Our walking toy bee needs feet: six per toy, 600,000 a year. They must grip tables and hard floors, and a child pushes them on by hand.

Each leg ends in a tongue, 2.6 mm fore and aft, 2.0 mm across and 4.2 mm long, under a stop of 3.4 x 2.7 mm. On the tongue's two broad sides a barb 0.25 mm high stands 2.6 mm below the stop. Take the tongue's axis at the stop's underside as zero. The floor is 6.4 mm lower when the leg is upright.

As it walks, a leg leans up to 17 degrees with the heel down and up to 28 degrees with the toe down. The neighbouring feet pass close by, so stay within 7.8 mm ahead of the axis and 2.6 mm behind it. A finger on the toy can put 5.4 N on one foot.

Grip and a push fit both ask for something soft, so the boot is moulded in TPU.

Its socket is 2.4 x 1.8 mm, which is 0.2 mm smaller than the tongue each way. It stretches over the barbs and closes behind them. The mouth is flared so that a child finds it. The socket is 4.2 mm deep and leaves 2.2 mm of sole below, or 1.9 mm over a groove of the tread.

The sole is 9.8 mm long and 5.9 mm wide, with the toe 7.5 mm ahead of the axis and the heel 2.3 mm behind. From the ball, 5.5 mm ahead, it rises 0.9 mm to the toe. That slope is 24 degrees, so the boot rolls on its ball for most of the swing and touches with the toe's tip only at the end.

Four grooves, 0.3 mm deep, cross the sole as tread. The boot narrows toward the ankle, and three raised bars on its front look like laces.

The model, in build123d:

```python
"""Boot. Toe toward -x, sole on z = 0."""

from build123d import *

LEAD_IN = 0.3
LEG_THICK = 2.0
ANKLE_Z = -21.0
ANKLE_WIDTH = 2.6
TENON = 4.2
BOOT_GRIP = 0.2
SOLE_Z = -27.4
SOLE = (1.6, -7.5, 2.3, 5.9, 2.2)  # height, toe, heel, width, corner radius
BOOT_ROWS = [(SOLE[0], -7.2, 2.15, 5.4, 2.0), (2.7, -6.2, 2.15, 5.2, 1.8), (4.5, -3.9, 2.15, 4.8, 1.4), (ANKLE_Z - SOLE_Z, -2.6, 2.15, 4.2, 0.9)]
BALL_X, TOE_SPRING = -5.5, 0.9  # the sole rises from the ball to the toe, which so clears the floor as the leg swings
TREAD = (4, 1.8, 0.6, 0.3)  # grooves: number, pitch, width, depth
LACES = [(-5.4, 3.9, 3.2), (-4.3, 4.8, 3.9), (-3.3, 5.7, 3.0)]  # x, top, length
LACE_WIDTH = 0.9

with BuildPart() as boot:
    height, toe, heel, width, corner = SOLE
    with BuildSketch():
        with Locations(((toe + heel) / 2, 0)):
            RectangleRounded(heel - toe, width, corner)
    extrude(amount=height)
    grooves, pitch, wide, deep = TREAD
    with BuildSketch(Plane.XZ):
        Polygon((toe, 0), (BALL_X, 0), (toe, TOE_SPRING), align=None)
        with Locations(*[(BALL_X + pitch * (k + 0.5), 0) for k in range(grooves)]):
            Rectangle(wide, 2 * deep)
    extrude(amount=width, both=True, mode=Mode.SUBTRACT)
    for z, toe, heel, width, corner in BOOT_ROWS:
        with BuildSketch(Plane.XY.offset(z)):
            with Locations(((toe + heel) / 2, 0)):
                RectangleRounded(heel - toe, width, corner)
    loft()
    for x, top, length in LACES:
        with BuildSketch(Plane.XY.offset(top)):
            with Locations((x, 0)):
                RectangleRounded(LACE_WIDTH, length, 0.35)
        extrude(amount=-2, taper=-2)
    mouth = Plane.XY.offset(ANKLE_Z - SOLE_Z)
    with BuildSketch(mouth):
        Rectangle(ANKLE_WIDTH - BOOT_GRIP, LEG_THICK - BOOT_GRIP)
    extrude(amount=-TENON, mode=Mode.SUBTRACT)
    with BuildSketch(mouth):
        Rectangle(ANKLE_WIDTH - BOOT_GRIP + 2 * LEAD_IN, LEG_THICK - BOOT_GRIP + 2 * LEAD_IN)
    extrude(amount=-2 * LEAD_IN, taper=30, mode=Mode.SUBTRACT)

result = boot.part
```
